An M4 button-head screw clamps a hollowed spruce wing down onto its pod, and the wood must not be crushed. The screw's head is 7.6 mm across and 2.2 mm high, and must not stand proud of the wing's upper face. The wing is about 19 mm deep at the screw, measured from the flat underside that rests on the pod. The hole through it may be up to 9 mm. Reckon with 500 N of clamping force. Four such places a year need protection.

Under the head there is only a ring of about 30 mm², so 500 N would press on bare spruce with 17 MPa, more than it takes across the grain. A metal sleeve that reaches from the pod to the screw's head keeps this force out of the wood.

A length of aluminium tube does it, sawn square and bonded into the wing. It is 8 mm outside with a 1.8 mm wall. The 4.4 mm bore clears the screw, and the end face supports the whole head. The wall's 35 mm² carries 500 N at 14 MPa.

At 16 mm long it ends about 3 mm below the wing's upper face, so the 2.2 mm head sinks into the hole above it.

CAD program (CadQuery, mm):

```python
"""Front hard point."""

import cadquery as cq

WING_SCREW_SEAT = (16, 3.5)
HARD_POINT = (8, 1.8)

length = WING_SCREW_SEAT[0]

result = (
    cq.Workplane("XY")
    .circle(HARD_POINT[0] / 2)
    .circle(HARD_POINT[0] / 2 - HARD_POINT[1])
    .extrude(length)
)
```
